A serving tray's support rails stand on short posts fixed to the steel tubes inside a robot's forearms. With the tube's axis as datum (tube 25 mm outside, 2 mm wall, 12 mm holes straight through top and bottom), the rail's underside lies 24 mm above, and an M6 cap screw from below must pull the rail down hard without crushing the tube. When a guest leans on the tray, one post is pressed with 750 N and its neighbour pulled with 470 N. Above the tube a cover leaves a 16 mm wide notch. 600 are needed a year.

A screw clamped across the bare tube would flatten its 2 mm walls, so the post goes right through and takes the clamping itself. The screw's head bears on the post's foot, 11 below the axis and inside the lower hole, and the rail sits on its top. The length is therefore 11 + 24 = 35.

The lower 23.5 is a shank of 11.9, which the upper 12 mm hole guides; its foot just enters the lower one. Above it the post steps out to 14. The step rests on top of the tube, sets the height for welding, and still clears the 16 notch.

A 6.6 bore passes the M6 screw. If the screw pulls with 8 kN, the shank's 77 mm² carry 104 MPa. The guest's 750 N adds 10 MPa.

Mild steel S235 takes this and welds to the tube. The post is turned and drilled from bar in one hold, parted off and faced. A 0.5 chamfer leads it into the holes.

CAD program (CadQuery, mm):

```python
"""Rail post, standing on its foot at z = 0; the tube's axis lies at z = 11. CORE_Z, TRAY_RIM and the heights worked out from them are above the floor."""

import cadquery as cq

TRAY_RIM = 990
TRAY_DEPTH = 44
CLEAR = {3: 3.4, 4: 4.5, 5: 5.5, 6: 6.6, 8: 9}
CORE_D = 25
CORE_Z = 910
RAIL_POST_D = 14
RAIL_POST_SHANK = 12
TRAY_FLOOR = TRAY_RIM - TRAY_DEPTH
TRAY_RAIL = (166, 60, 10)
CUSHION = (150, 16, 2)
TRAY_RAIL_Z = TRAY_FLOOR - CUSHION[2] - TRAY_RAIL[2]

RAIL_POST_Z = CORE_Z - 11
RAIL_POST_L, SHANK_L = TRAY_RAIL_Z - RAIL_POST_Z, CORE_Z + CORE_D / 2 - RAIL_POST_Z
RAIL_POST_PROFILE = [(RAIL_POST_SHANK / 2 - 0.55, 0), (RAIL_POST_SHANK / 2 - 0.05, 0.5), (RAIL_POST_SHANK / 2 - 0.05, SHANK_L), (RAIL_POST_D / 2, SHANK_L), (RAIL_POST_D / 2, RAIL_POST_L)]

post = (
    cq.Workplane("XZ")
    .polyline([(0, 0), *RAIL_POST_PROFILE, (0, RAIL_POST_L)])
    .close()
    .revolve(360, (0, 0, 0), (0, 1, 0))
    .faces(">Z")
    .workplane(origin=(0, 0, RAIL_POST_L))
    .hole(CLEAR[6])
)

result = post
```
